- Holds a slim crossed-roller bearing in a robot's wrist and carries the shaft seal in front of it.
- Datum: the front of the bearing's outer race, 156 mm across, in a 156.03 mm seat. Races may be up to 0.12 mm narrower than nominal and must still be clamped.
- The housing's face lies 2 mm ahead of the datum and is 182 mm across, with twelve M4 threads on a 169 mm circle.
- A 146 mm hub turns inside.
- Seal: 146 × 154 × 6 mm, pressed in from the front.
- The next turning part starts 12 mm ahead of the datum.
- Grease inside, thinner outside; the joint with the housing must be tight.
- Tilting load on the bearing: 400 N m in motion.
- 1,200 a year.

The race must be clamped even when it is 0.12 mm narrow. I therefore give the ring a pilot 2.2 mm long for a 2 mm recess. It always lands on the race first, and a gap of at most 0.2 mm stays under the flange.

An O-ring closes that gap. Its cord is 1.5 mm and its groove 1 mm deep, so it keeps 0.3 mm of squeeze at the widest gap.

The ring is 11 mm high and clears the next part by 1 mm. From the front, a 154 mm seat 6 mm deep takes the seal. Behind it the bore is 149 mm, 1.5 mm clear of the hub.

Tilting loads the worst screw with 4 × 400 / (12 × 0.169) = 790 N, which M4 holds easily. Its heads are sunk 4.5 mm, so nothing touches the turning part.

It is turned from 6061 tube, which wastes little metal, then drilled.

CAD program (CadQuery, mm):

```python
"""Retainer."""

import cadquery as cq

CLEAR = 4.5  # M4, ISO 273
LEAD_IN, BREAK = 1, 0.5
HUB_PLAY = 0.05
ROLLER_NIP = 0.2
# crossed-roller rings of axes 4 and 5
OUTSIDE, LAND, RETAINER = 156, 146, 182
SCREWS, SCREW_PCD = 12, 169
RING_BORE, RING_CORD, RING_WIDTH, RING_DEPTH = 158, 1.5, 2, 1  # an O-ring and its groove
RETAINER_T = 11
RETAINER_PILOT = 2
SEAL_WALL, SEAL_T = 4, 6
SPOT_D, SPOT_DEPTH = 8, 4.5  # diameter and depth of the seat under a screw's head

# The pilot clamps the roller ring's outer race; the seal is pressed in from outside.
bore, pilot, seat = LAND / 2 + 1.5, (OUTSIDE - HUB_PLAY) / 2, LAND / 2 + SEAL_WALL
face, floor = RETAINER_PILOT + ROLLER_NIP, RETAINER_T - SEAL_T
rim = RETAINER / 2

body = (
    cq.Workplane("XZ")
    .polyline([
        (bore, 0),
        (pilot - 0.3, 0), (pilot, 0.3),
        (pilot, face),
        (rim - BREAK, face), (rim, face + BREAK),
        (rim, RETAINER_T - LEAD_IN), (rim - LEAD_IN, RETAINER_T),
        (seat + BREAK, RETAINER_T), (seat, RETAINER_T - BREAK),
        (seat, floor),
        (bore, floor),
    ])
    .close()
    .revolve(360, (0, 0, 0), (0, 1, 0))
)

# retainer screws; they straddle the x axis
body = (
    body.faces(">Z")
    .workplane(origin=(0, 0, 0))
    .polarArray(SCREW_PCD / 2, 180 / SCREWS, 360, SCREWS)
    .cboreHole(CLEAR, SPOT_D, SPOT_DEPTH)
)

# O-ring's groove
groove_r = (RING_BORE + RING_CORD) / 2
groove = (
    cq.Workplane("XY", origin=(0, 0, face))
    .circle(groove_r + RING_WIDTH / 2)
    .circle(groove_r - RING_WIDTH / 2)
    .extrude(RING_DEPTH)
)

result = body.cut(groove)
```
